This part closes the top of a robot's lift drive. Datum: the vertical screw's axis; x runs backward, y outward.

- Screw's upper bearing: 72 mm outside, 17 wide.
- Motor hanging below: 180 square, pilot 114.3, four M12 at 141.4 spacing, at (−197, 5). It must slide 8 mm toward the screw and 4 away.
- Its jack block below: two M6 at (−91, −65 ± 14).
- Brake below: three M8 on radius 72.5. Encoder post above: M8 at (−105, 0).
- Support: a post at x 81 to 180, y 24 to 64, with M16 at (99, 44) and (162, 44) and a 10 mm pin at (130, 44); a plate edge at x 188, with M12 at y −60 and −25 and a pin at y 5.
- M45 shock absorber at (130, −52), pushing up with 30 kN.
- Belt guard: M6 at x −185 and 55 on the inner edge.
- Links swing beyond y −95. 300 a year.

Motor and screw bearing sit in one plate, so the belt's pull closes within it and does not spread the frame. The plate is laser-cut from 25 mm mild steel. Bearing seat, slots and pin holes are then machined in one set-up, which fixes their distances.

The shock absorber sets the thickness. Its 30 kN lifts the plate, which hangs on the post's screws, 96 mm away: 2.9 kN m. If a strip only as wide as the post took all of it, the stress beside the screw and pin holes would be about 510 MPa, above the yield of 225 at this thickness, so the back plate's edge must share the load. Held by both, the plate bends across the line from the post's front screw to the edge's inner one, 39 mm from the absorber: 1.2 kN m over 187 mm of steel beside the holes, or about 60 MPa. The section through the absorber's own hole, square to that line, is weaker: even if the edge's inner screw, 44 mm from it, took the whole 30 kN, that is 1.3 kN m over 100 mm of steel, or about 125 MPa.

The pilot hole and four screw holes are slots with 12 mm of travel, set along the line between the shafts, so the motor stays in line as the belt is tightened. The inner edge stops at y −87 and takes the guard's threads. The plate runs forward about as far as the motor's flange. The bearing bore goes straight through, so the screw can grow upward with heat.

The part in FreeCAD (millimetres):

```python
"""Top plate. The screw's axis stands at x = 345, y = 205; the underside lies on z = 0."""

import math
import FreeCAD as App
import Part
from FreeCAD import Vector


def toward(length, angle):
    return Vector(length * math.cos(math.radians(angle)), length * math.sin(math.radians(angle)), 0)


PITCH = {3: 0.5, 4: 0.7, 5: 0.8, 6: 1, 8: 1.25, 10: 1.5, 12: 1.75, 16: 2, 20: 2.5}
CLEAR = {3: 3.4, 4: 4.5, 5: 5.5, 6: 6.6, 8: 9, 10: 11, 12: 13.5, 16: 17.5, 20: 22}
LEAD_IN = 0.8
DOWEL = 10
PLATE, POST, WALL_Y = 25, 40, 229
POST_MID = WALL_Y + POST / 2
POST_OUT = WALL_Y + POST
BACK_X = 543
BACK_THICK = 20
POST_SCREWS = (444, 507)
POST_DOWEL = 475
HORN_X, HORN_SCREWS, HORN_DOWEL = BACK_X - BACK_THICK / 2, (145, 180), 210  # in the back plate's top edges
ABSORBER = 45
ABSORBER_HOLE = ABSORBER + 0.5
ABSORBER_Y = 153
LIFT_RAIL_X = 475
LIFT_SCREW = Vector(345, 205, 0)
BALL_OD = 72
BRAKE_R = 72.5
COUNTER_ARM = 105
GUARD_SCREWS = (160, 400)
TOP_EDGE = 118
LIFT_MOTOR = dict(square=180, pilot=114.3, holes=141.4, m=12)
BELT_PITCH = 8
PINION = 24
BELT_SLACK, BELT_TAKE_UP = 8, 4  # how far a motor slides in and out from where its belt is taut
JACK = 16
JACK_SCREWS = 28
LIFT_BELT = (64, 95)
LIFT_BELT_ANGLE = 178.5
NEAR = Vector(0, -1, 0)
FLIP = App.Rotation(Vector(1, 0, 0), 180)


def on(at, way):
    """A place with its z along way."""
    return App.Placement(at, App.Rotation(Vector(0, 0, 1), way))


def circle(radius, count, start=0):
    return [toward(radius, start + k * 360 / count) for k in range(count)]


def grid(dx, dy):
    return [Vector(x, y, 0) for x in (-dx / 2, dx / 2) for y in (-dy / 2, dy / 2)]


def pitch_radius(teeth):
    return teeth * BELT_PITCH / (2 * math.pi)


def centres(belt):
    """The distance between the pulleys at which the belt is taut."""
    r1, r2, c = pitch_radius(PINION), pitch_radius(belt[0]), belt[1] * BELT_PITCH / 3
    for _ in range(30):
        a = math.asin((r1 - r2) / c)
        c = (belt[1] * BELT_PITCH - r1 * (math.pi + 2 * a) - r2 * (math.pi - 2 * a)) / (2 * math.cos(a))
    return c


LIFT_MOTOR_AT = LIFT_SCREW + toward(centres(LIFT_BELT), LIFT_BELT_ANGLE)


def jack_place(face, motor, aside):
    """A jack block's place on the plate's face, beside the motor's flange; its screw pushes toward -x."""
    return face * App.Placement(Vector(motor["square"] / 2 + BELT_SLACK + JACK / 2, aside, 0), App.Rotation())


LIFT_JACK = jack_place(App.Placement(LIFT_MOTOR_AT, FLIP), LIFT_MOTOR, 70)
JACK_HOLES = [Vector(0, y, 0) for y in (-JACK_SCREWS / 2, JACK_SCREWS / 2)]


def outline(*corners):
    """A polygon; a corner's third number is its radius."""
    points = [Vector(x, y, 0) for x, y, r in corners]
    arcs = []
    for i, (x, y, r) in enumerate(corners):
        at = points[i]
        back = (points[i - 1] - at).normalize()
        ahead = (points[(i + 1) % len(points)] - at).normalize()
        half = back.getAngle(ahead) / 2
        reach = r / math.tan(half)
        middle = at + (back + ahead).normalize() * (r / math.sin(half) - r)
        arcs.append((at + back * reach, middle, at + ahead * reach))
    edges = []
    for i, arc in enumerate(arcs):
        edges.append(Part.Arc(*arc).toShape())
        edges.append(Part.LineSegment(arc[2], arcs[(i + 1) % len(arcs)][0]).toShape())
    return Part.Face(Part.Wire(edges))


def slot(at, length, width, angle):
    """A slot through the plate; length is between the centres of its ends."""
    along, side, tip = toward(length / 2, angle), toward(width / 2, angle + 90), toward(width / 2, angle)
    a, b = at - along, at + along
    edges = [
        Part.LineSegment(a - side, b - side),
        Part.Arc(b - side, b + tip, b + side),
        Part.LineSegment(b + side, a + side),
        Part.Arc(a + side, a - tip, a - side),
    ]
    return Part.Face(Part.Wire([e.toShape() for e in edges])).extrude(Vector(0, 0, PLATE))


def drilled(d, x, y):
    return Part.makeCylinder(d / 2, PLATE, Vector(x, y, 0))


def tapped(m, deep, place):
    """A blind thread, its tap drill three pitches deeper."""
    core, end = (m - PITCH[m]) / 2, deep + 3 * PITCH[m]
    section = [(0, 0), (m / 2, 0), (m / 2, -deep), (core, -deep), (core, -end), (0, -end - 0.6 * core), (0, 0)]
    face = Part.Face(Part.makePolygon([Vector(r, 0, z) for r, z in section]))
    return face.revolve(Vector(0, 0, 0), Vector(0, 0, 1), 360).transformed(place.toMatrix())


def seat(d, x, y):
    """A bored seat with its lead-in."""
    lead_in = Part.makeCone(d / 2, d / 2 + LEAD_IN, LEAD_IN, Vector(x, y, PLATE - LEAD_IN))
    return [drilled(d, x, y), lead_in]


def motor_seat(motor, at, angle):
    """Slotted pilot and screw holes, by which a belt is slackened and tensioned; angle points to the large pulley."""
    middle = at + toward((BELT_SLACK - BELT_TAKE_UP) / 2, angle)
    travel = BELT_SLACK + BELT_TAKE_UP
    slots = [slot(middle, travel, motor["pilot"] + 1, angle)]
    for spot in grid(motor["holes"], motor["holes"]):
        slots.append(slot(middle + spot, travel, CLEAR[motor["m"]], angle))
    return slots


def jack_threads(place):
    return [tapped(6, 12, place * App.Placement(spot, App.Rotation())) for spot in JACK_HOLES]


def head_holes():
    """The holes for the post, the back plate's edge and the shock absorber."""
    holes = [drilled(CLEAR[16], x, POST_MID) for x in POST_SCREWS]
    holes += [drilled(CLEAR[12], HORN_X, y) for y in HORN_SCREWS]
    holes.append(drilled(DOWEL, POST_DOWEL, POST_MID))
    holes.append(drilled(ABSORBER_HOLE, LIFT_RAIL_X, ABSORBER_Y))
    return holes


plate = outline(
    (56, TOP_EDGE, 15), (BACK_X + 2, TOP_EDGE, 8), (BACK_X + 2, POST_OUT, 8), (400, 297, 30), (260, 300, 30), (56, 300, 15)
).extrude(Vector(0, 0, PLATE))

holes = motor_seat(LIFT_MOTOR, LIFT_MOTOR_AT, LIFT_BELT_ANGLE - 180)
holes += seat(BALL_OD, LIFT_SCREW.x, LIFT_SCREW.y)
for spot in circle(BRAKE_R, 3) + [Vector(-COUNTER_ARM, 0, 0)]:
    holes.append(drilled(8, LIFT_SCREW.x + spot.x, LIFT_SCREW.y + spot.y))
holes += head_holes()
holes.append(drilled(DOWEL, HORN_X, HORN_DOWEL))
holes += jack_threads(LIFT_JACK)
holes += [tapped(6, 12, on(Vector(x, TOP_EDGE, PLATE / 2), NEAR)) for x in GUARD_SCREWS]

result = plate.cut(holes).removeSplitter()
Part.show(result)
```
